This piston drives the jaws of a pneumatic gripper on a robot's wrist.

- The bore is an oval of 60 × 28 mm with round ends, 28.6 mm deep. The stroke is 14 mm.
- Air at 6 bar, at most 8, acts on either side.
- A bought oval sealing ring of 2 mm cord seals piston to bore.
- Below sits a 12 mm steel rod with a 6.6 mm bore and 0.5 mm chamfers at its ends. One M6 screw from above clamps piston and rod to the mechanism.
- Air must not leak along that screw: an O-ring, 6 mm inside and 1.5 mm thick, lies round it between piston and rod.
- The gripper hangs on a robot, so weight counts.
- 100 a year.

An oval with a groove all round can't be turned, so the piston is milled, from 6061 to keep it light. 

It is 10 mm high. With the 14 mm stroke that uses 24 of the bore's 28.6 mm, and the seal's groove keeps 3.5 mm of metal above and below. The body is 0.2 mm smaller than the bore in length and width, so the seal bridges a gap of only 0.1 mm. The groove is 3 mm wide, and its floor lies 1.7 mm from the bore, which squeezes the 2 mm cord by 15%.

At 8 bar each half bends across the screw's hole with at most 0.8 × 28 × 30² / 2 = 10,100 N mm. The section left there has about 300 mm³, so the stress stays under 35 MPa.

The screw's head sinks into the top. Underneath, a straight recess, 8.7 mm wide and 1.4 mm deep, presses the O-ring against rod and screw at once. Round the 6 mm screw it leaves the 1.5 mm ring 1.35 mm of width, a squeeze of 10%, and the ring fills 95% of it. The ring is greased and pressed in before the screw goes through.

A 45° cone for the ring would need a 10.1 mm mouth. With the rod's chamfer it would leave only a narrow rim for the clamping, from 10.1 to 11 mm, or 15 mm². An M6 screw at its usual 9 N m pulls with about 7,500 N; that would be 500 MPa on the rim, and 6061 yields at 275. The recess leaves a rim from 8.7 to 11 mm, or 35.6 mm², which would bear 211 MPa. Air at 8 bar from above adds 1,210 N, which would make 245 MPa. That is only a tenth under the yield, and friction lets the pull stray by up to 30% at the same torque: 9,750 N and the air would make 308 MPa. So the screw is tightened to 6 N m with a torque wrench, and with medium threadlocker. It then pulls with about 5,000 N. At most that is 6,500 N, which with the air makes 217 MPa on the rim, four fifths of its yield. At least it is 3,500 N, three times the 1,120 N with which air at 8 bar from below lifts the piston, so the joint stays shut.

The model, in build123d:

```python
"""Piston."""

import math
from functools import cache
from build123d import *

SINK = 0.25  # a countersunk head lies this far under its face
PISTON = (60, 28, 10)
PISTON_Z = -10
O_RING_SEAT = (8.7, 1.4)  # diameter and depth of the recess; a wider one would leave the rod too narrow a rim
CLEARANCE = {2.5: 2.9, 3: 3.4, 4: 4.5, 5: 5.5, 6: 6.6, 8: 9, 10: 11}
FLIP = Rot(180, 0, 0)


def outline(*corners, on=Plane.XY):
    """A sketch through corners (u, v). A third number chamfers that corner, a negative one rounds it."""
    with BuildSketch(on) as sketch:
        Polygon(*[c[:2] for c in corners], align=None)
        for u, v, size in (c for c in corners if len(c) > 2):
            corner = min(sketch.vertices(), key=lambda p: math.hypot(p.X - u, p.Y - v))
            chamfer(corner, size) if size > 0 else fillet(corner, -size)
    return sketch.sketch


def half(*corners):
    """The half section of a turned piece, from corners (diameter, z)."""
    return outline(*[(c[0] / 2, *c[1:]) for c in corners], on=Plane.XZ)


@cache
def turned(*corners):
    with BuildPart() as part:
        revolve(half(*corners), Axis.Z)
    return part.part


def sunk(m, depth, hole=None):
    """Clearance and countersink for ISO 10642."""
    mouth, hole = 2.24 * m + 2 * SINK, hole or CLEARANCE[m]
    return turned((0, 0.01), (mouth + 0.02, 0.01), (hole, (hole - mouth) / 2), (hole, -depth), (0, -depth))


def cut(hole, places):
    with Locations(*places):
        add(hole, mode=Mode.SUBTRACT)


PISTON_GROOVE = (1.7, 3)  # depth from the bore's wall, and width, for a 2 mm cord

length, width, height = PISTON
with BuildPart() as piston:
    with BuildSketch(Plane.XY.offset(PISTON_Z)):
        SlotOverall(length - 0.2, width - 0.2)
    extrude(amount=-height)
    with BuildSketch(Plane.XY.offset(PISTON_Z - height / 2)):
        SlotOverall(length, width)
        SlotOverall(length - 2 * PISTON_GROOVE[0], width - 2 * PISTON_GROOVE[0], mode=Mode.SUBTRACT)
    extrude(amount=PISTON_GROOVE[1] / 2, both=True, mode=Mode.SUBTRACT)
    cut(sunk(6, height), [Pos(0, 0, PISTON_Z)])
    seat, depth = O_RING_SEAT
    cut(turned((0, 1), (seat, 1), (seat, -depth), (0, -depth)), [Pos(0, 0, PISTON_Z - height) * FLIP])

result = piston.part
```
